A crank is shrunk onto the end of a 55 mm output shaft, with a key 16 wide. Should the fit ever slip, something has to keep crank and key from walking off the end. That's this part.

Take the crank's outer seat as zero. It is a flat boss, 80 in diameter, in a recess 128 wide. The boss's face lies 10 below the crank's outer face, and round it the recess is 36 deep. The keyway in the bore reaches 31.8 from the axis. The shaft's end lies 1 mm below the seat and has three M8 threads, 16 deep, on a 38 circle at 60°, 180° and 300°. The shrink fit carries the torque and no steady axial load is expected, only the screws' own pull. The place is splashed. 2,000 a year, and the customer's fitters take it off whenever they pull the crank.

All it has to do is bridge the shaft's end and bear on the crank, so a plain disc will do. I cut it by laser from 10 mm S235 plate, drill it, tumble the edges and zinc it against the splashing.

The diameter is 72. That covers the keyway with 3 mm to spare at its corners, so the key is trapped too, and it stays inside the 80 boss. Since the shaft's end lies 1 mm lower, the screws pull the plate onto the crank and not onto the shaft.

The three holes are countersunk to 17.9 for M8 flat heads. They sink about 4.5 mm and leave over 5 mm of plate beneath. With 10 mm of thickness the plate finishes flush with the crank's outer face, and nothing stands out to catch on.

CAD program (CadQuery, mm):

```python
"""End plate."""

import math
import cadquery as cq

CLEAR = {3: 3.4, 4: 4.5, 5: 5.5, 6: 6.6, 8: 9}  # ISO 273
END_PLATE_D = 72
END_PLATE_T = 10
END_PCD = 38
END_SCREW = 8
END_SINK_D = 17.9  # ISO 10642 M8


def polar(radius, angle):
    return radius * math.cos(math.radians(angle)), radius * math.sin(math.radians(angle))


def pattern(diameter, count, start=0):
    return [polar(diameter / 2, start + 360 * k / count) for k in range(count)]


END_HOLES = pattern(END_PCD, 3, 60)

plate = (
    cq.Workplane("XY")
    .circle(END_PLATE_D / 2)
    .extrude(END_PLATE_T)
    .faces(">Z")
    .workplane(origin=(0, 0, END_PLATE_T))
    .pushPoints(END_HOLES)
    .cskHole(CLEAR[END_SCREW], END_SINK_D, 90)
)

result = plate
```
